- Clamps a turning panel to a motor shaft and to the plastic hub behind it, in a hand-built toy.
- The panel is 2.5 thick. Its shaft hole is 5.6 round, narrowed to 3.7 by two flats, and the shaft ends 0.8 below the panel's outer face.
- Three tapping screws, 2.3 x 9 with 5 mm heads, go through this part: one on the axis into the shaft's end, two at 5.3 either side into the hub.
- The hub is 4.5 deep behind the panel. Its screws need about 4 mm of thread and must not come out at the back.
- A tie round some leads stands 10.8 from the axis.
- Worst pull on the centre screw: 30 N, when a child pushes on the toy.
- Two per toy, so 20,000 a year.

A 5 mm screw head directly on the panel would find only about 3 mm² of wood, beside the flats of the shaft's hole. A disc bridges that hole.

The screw length sets the thickness. With 2.5 mm of disc and 2.5 of panel, a 9 mm screw reaches 4 mm into the 4.5 mm hub. So the disc can be laser-cut from the same plywood as the panel, out of the scrap between larger pieces.

It is 18 across, inside the 10.8 mm radius where the tie stands, and leaves 2.4 mm of wood outside the outer holes. The heads stand 0.3 mm apart.

All three holes are a plain 2.5, so the screws slide through and pull. The centre head then bears on 14.7 mm², and 30 N gives 2 MPa. Because the shaft stops 0.8 below, the screw clamps the disc on the panel and does not bottom on the shaft.

The model, in build123d:

```python
"""Hub disc."""

from build123d import *

PLY = 2.5
CLEAR = 2.5
HUB_D, HUB_SCREW = 18, 5.3


def both(x, y):
    """A place and its mirror images in both axes."""
    return sorted({(sx * x, sy * y) for sx in (-1, 1) for sy in (-1, 1)})


def holes(places, d):
    with Locations(*places):
        Circle(d / 2, mode=Mode.SUBTRACT)


HUB_SCREWS = both(HUB_SCREW, 0)

with BuildPart() as disc:
    with BuildSketch():
        Circle(HUB_D / 2)
        holes([(0, 0), *HUB_SCREWS], CLEAR)
    extrude(amount=PLY / 2, both=True)

result = disc.part
```
